Two like beams tie up the base of a hotel delivery robot, one between the front casters and one between the rear. Datum: the centre of the beam's underside, with y pointing outboard.
- It stands on four posts with M6 threads at x ±35, y ±22.
- The front one carries a circuit board on M3 standoffs at x ±65, y ±26.
- The rear one holds the end of a battery tray and a strap, with M4 screws at x ±42 and ±14, z 15, on a face at y 42. Expect 100 N there in a knock.
- On the same face, lamps 24 mm wide are stuck on at x ±150, z 12, and cover magnets grip at x 0 and ±127, z 16.
- Caster arms move up and down from x ±105 outward, and reach y 30.
- At the rear beam, the arms' fixed pivot posts stand from x ±93.6 outward, and reach y -39 from inboard, up to z 8. Clips on their pins start at x ±92.5; the pins themselves end at x ±89.4, and reach y -43. The tray's floor passes over the beam at z 25, out to x ±62, but only to x ±52 over the outer flange.
- 6,000 a year, all the same.

One part for both ends means every hole is in every beam; the unused ones do no harm. The magnets ask for steel, so it is 3 mm S235, laser-cut, bent and powder coated.

The body is a channel 84 mm wide with 22 mm flanges. The flanges keep it stiff between the posts, and the outer one is the face for tray and strap. At z 22 they stay 3 mm below the tray's floor. The outer one rises to z 26 only from x ±58 outward, beside the floor's edge at ±52. At 180 mm long, the channel ends 15 mm short of the moving caster arms on each side, 3.6 mm short of the rear pivot posts and 2.5 mm short of the clips on their pins. The pins' ends stay 1 mm inboard of it.

Lamps and outer magnets sit further out than that. Only the outer flange runs on, as two flat wings to x ±165. Their inner side is at y 39, so they pass 9 mm outside the arms' ends. Pressed-in M3 standoffs give longer threads than the 3 mm sheet could. The M4 nuts don't: their threads are about 3 mm long too, but of harder steel, and save tapping.

CAD program (build123d, mm):

```python
"""Cross beam. A channel between the casters. The wings of its outer flange carry lamps and catches.

Here y points inboard, against the brief's: the outer face is at y -42.
"""

import math
from build123d import *

ADD = Mode.ADD
CUT = Mode.SUBTRACT
Z = Vector(0, 0, 1)
SIDES = (1, -1)  # the robot's left, then its right
STEEL = 3
BEAM_HALF, BEAM_END, BEAM_WING, BEAM_Z = 42, 90, 165, 88
BEAM_POSTS = [(x, y) for x in (-35, 35) for y in (-22, 22)]
BEAM_SCREW_Z = BEAM_Z + 15
TRAY_SCREW_X = 42
STRAP_SCREW_X = 14
CONTROL_BOARD = (140, 62)


def outline(corners, grow=0.0):
    """A closed wire in the XY plane through corners (x, y) or (x, y, radius), grown outward."""
    points = [Vector(*c[:2]) for c in corners]
    hand = math.copysign(1, sum(a.cross(b).Z for a, b in zip(points, points[1:] + points[:1])))
    ends, edges = [], []
    for k, corner in enumerate(corners):
        come, go = (points[k] - points[k - 1]).normalized(), (points[(k + 1) % len(points)] - points[k]).normalized()
        turn = math.atan2(come.cross(go).Z, come.dot(go))
        p = points[k] + (come + go).cross(Z).normalized() * (hand * grow / math.cos(turn / 2))
        r = corner[2] + grow * math.copysign(1, turn * hand) if len(corner) > 2 and corner[2] else 0
        back = r * abs(math.tan(turn / 2))
        ends.append((p - come * back, p + go * back))
        if r:
            edges.append(Edge.make_three_point_arc(ends[-1][0], p + (go - come).normalized() * (r / math.cos(turn / 2) - r), ends[-1][1]))
    edges += [Edge.make_line(a[1], b[0]) for a, b in zip(ends, ends[1:] + ends[:1]) if (a[1] - b[0]).length > 1e-5]
    return Wire.combine(edges)[0]


def side_plane(x):
    """Sketch plane with y, z."""
    return Plane.YZ.offset(x)


def front_plane(y):
    """Sketch plane with x, z."""
    return Plane.XZ.offset(-y)


def level(z):
    return Plane.XY.offset(z)


def both_sides(half):
    """The corners of an outline from those of its +x half."""
    return [*half, *((-c[0], *c[1:]) for c in reversed(half))]


def holes(plane, points, d, depth=8.0):
    """Cuts a pattern of holes to both sides of a plane, in the part that is being built."""
    with BuildSketch(plane) as pattern:
        with Locations(*points):
            Circle(d / 2)
    extrude(pattern.sketch, amount=depth, both=True, mode=CUT)


def pad(planes, corners, start, end, mode=ADD):
    """Sketches an outline and extrudes it, in the part that is being built."""
    with BuildSketch(planes(start)) as sketch:
        add(Face(outline(corners)))
    extrude(sketch.sketch, amount=abs(end - start), dir=(planes(end).origin - planes(start).origin).normalized(), mode=mode)


def folded(planes, path, t, start, end, radius=None):
    """Adds sheet of thickness t that lies left of a path, bent at each corner to an inside radius of t."""
    points, near, far = [Vector(*p) for p in path], [], []
    ways = [(b - a).normalized() for a, b in zip(points, points[1:])]
    for p, come, go in zip(points, ways[:1] + ways, ways + ways[-1:]):
        q, turn = p + Z.cross(come + go) * (t / (1 + come.dot(go))), come.cross(go).Z
        inside = radius or t
        r_near, r_far = (0, 0) if abs(turn) < 1e-6 else (inside + t, inside) if turn > 0 else (inside, inside + t)
        near.append((p.X, p.Y, r_near))
        far.append((q.X, q.Y, r_far))
    pad(planes, near + far[::-1], start, end)


def around(centre, pattern):
    return [(centre[0] + a, centre[1] + b) for a, b in pattern]


def corner_holes(size, edge=5):
    return [(a * (size[0] / 2 - edge), b * (size[1] / 2 - edge)) for a in SIDES for b in SIDES]


CLINCH = {3: 4.2, 4: 5.4, 5: 6.4}  # the hole for a self-clinching nut or standoff, by its thread
BEAM_FACE_NUTS = [(s * x, BEAM_SCREW_Z) for x in (TRAY_SCREW_X, STRAP_SCREW_X) for s in SIDES]

with BuildPart() as part:
    folded(side_plane, [(-BEAM_HALF, 22), (-BEAM_HALF, 0), (BEAM_HALF, 0), (BEAM_HALF, 22)], STEEL, -BEAM_END, BEAM_END)
    pad(front_plane, both_sides([(BEAM_WING, 8, 3), (BEAM_WING, 26, 3), (62, 26), (58, 22)]), -BEAM_HALF, STEEL - BEAM_HALF)
    holes(level(0), BEAM_POSTS, 6.6)
    holes(level(0), corner_holes(CONTROL_BOARD), CLINCH[3])
    holes(front_plane(-BEAM_HALF), around((0, -BEAM_Z), BEAM_FACE_NUTS), CLINCH[4])

result = part.part
```
